Guard over the belt drive on the left of a robot's shoulder. Datum: the flat rim of the casting, and the shoulder axis.

- Rim: a teardrop, 92 mm radius round the axis, 56 mm radius centred 108 mm below it.
- Foam between, squeezed to 2 mm. It pushes the cover outwards.
- Seven lugs, 10.5 mm high, stand with their outer faces 3.3 mm inside the rim, with M3 threads that face outwards, square to the edge and 6.5 mm above the datum. Three are on the crown at 35°, 90° and 145°. Two are on each flank, 5 and 95 mm along it from where the crown ends. Each screw has a nylon sealing washer under its head.
- The belt drive stands up to 16.3 mm above the datum.
- Coolant spray, bumps in transport; removed to reach the belt.
- 1,000 a year.

The cover is a shallow tray, moulded in PC-ABS with 2° of draft and a 6 mm radius round its face, so that knocks glance off.

It is 19 mm high with a 2.5 mm face. On 2 mm of foam its inside lies 18.5 mm above the datum, 2.2 mm clear of the belt drive. The skirt is 2.7 mm thick and passes outside the lugs. The lugs' tops lie 8.5 mm above the cover's rim, where the draft has brought the skirt's inside in by 8.5 × tan 2° = 0.3 mm, to 3 mm, which leaves 0.3 mm. A 3 mm skirt would touch them, and a cover moulded slightly small wouldn't go on.

The screws enter from the side, so the skirt needs seven Ø3.4 holes. The two on each flank are parallel, so the seven face five ways. The mould would need five slides, which 1,000 covers a year don't pay for. They are drilled in a jig instead.

The holes lie 4.65 mm above the rim. The foam lifts the cover until they bear on their screws, and the gap is then 6.5 + 0.2 − 4.65 = 2.05 mm. That takes up the play in the holes and keeps the foam squeezed.

Low raised pads mark the face.

The model, in CadQuery:

```python
"""Shoulder cover. Its own rim lies on z = 0, 2 mm outside the casting's; the shoulder axis is Z, and Y points up."""

import math
import cadquery as cq

COVER_WALL, COVER_DRAFT = 2.5, 2  # mouldings
CLEAR = {3: 3.4, 4: 4.5, 5: 5.5, 6: 6.6, 8: 9}

CHEEK = (92, 56, 108)
CHEEK_OUT = 113
SHOULDER_HALF = 134
SKIRT_WALL, LUG_PLAY = 3, 0.3  # the play is taken off the skirt's inside, so that it passes the lugs
LUG_Y = 119.5
LUG_STATIONS, LUG_ANGLES = (5, 95), (35, 90, 145)  # along the flanks of the cheek, and round the crown
SHOULDER_GASKET = 2


def teardrop(sizes, inset=0):
    large, small, length = sizes
    lean = math.asin((large - small) / length)
    c, s = math.cos(lean), math.sin(lean)
    large, small = large - inset, small - inset
    return (
        cq.Workplane("XY")
        .moveTo(-large * c, -large * s)
        .lineTo(-small * c, -length - small * s)
        .threePointArc((0, -length - small), (small * c, -length - small * s))
        .lineTo(large * c, -large * s)
        .threePointArc((0, large), (-large * c, -large * s))
        .close()
    )


def rim_places():
    """Places on the flanks and the crown of a cheek's teardrop: the angle about its large end, and the shift along the rim."""
    large, small, length = CHEEK
    lean = math.degrees(math.asin((large - small) / length))
    flanks = [(90 - flank * (90 + lean), -flank * station) for flank in (1, -1) for station in LUG_STATIONS]
    return flanks + [(angle, 0) for angle in LUG_ANGLES]


SHOULDER_COVER_HIGH = SHOULDER_HALF - CHEEK_OUT - SHOULDER_GASKET

cover = teardrop(CHEEK).extrude(SHOULDER_COVER_HIGH, taper=COVER_DRAFT).faces(">Z").edges().fillet(6)

pads = cq.Workplane("XY", origin=(0, 0, SHOULDER_COVER_HIGH - 0.5))

# Two pads, joined by a bar across their upper ends.
bar_end = 16 - math.sqrt(2.5**2 - 1)  # where the bar's upper edge meets the round ends of the pads
yoke = (
    pads.moveTo(-13.5, 77)
    .lineTo(13.5, 77)
    .lineTo(13.5, 73)
    .threePointArc((16, 70.5), (18.5, 73))
    .lineTo(18.5, 79)
    .threePointArc((16, 81.5), (bar_end, 80))
    .lineTo(-bar_end, 80)
    .threePointArc((-16, 81.5), (-18.5, 79))
    .lineTo(-18.5, 73)
    .threePointArc((-16, 70.5), (-13.5, 73))
    .close()
    .extrude(1.4, taper=15)
)
cover = cover.union(yoke)
cover = cover.union(pads.pushPoints([(-16, -84), (16, -84)]).slot2D(20, 5, 90).extrude(1.4, taper=15))

cavity = (
    teardrop(CHEEK, SKIRT_WALL - LUG_PLAY)
    .extrude(SHOULDER_COVER_HIGH - COVER_WALL, taper=COVER_DRAFT)
    .faces(">Z")
    .edges()
    .fillet(3.5)
)
cover = cover.cut(cavity)

# The gasket lifts the cover until these holes bear on their screws.
hole_z = LUG_Y - CHEEK_OUT - SHOULDER_GASKET + 0.15
for angle, along in rim_places():  # screws through the skirt
    screw = (
        cq.Workplane("YZ", origin=(CHEEK[0] - 5, along, hole_z))
        .circle(CLEAR[3] / 2)
        .extrude(10)
        .rotate((0, 0, 0), (0, 0, 1), angle)
    )
    cover = cover.cut(screw)

result = cover
```
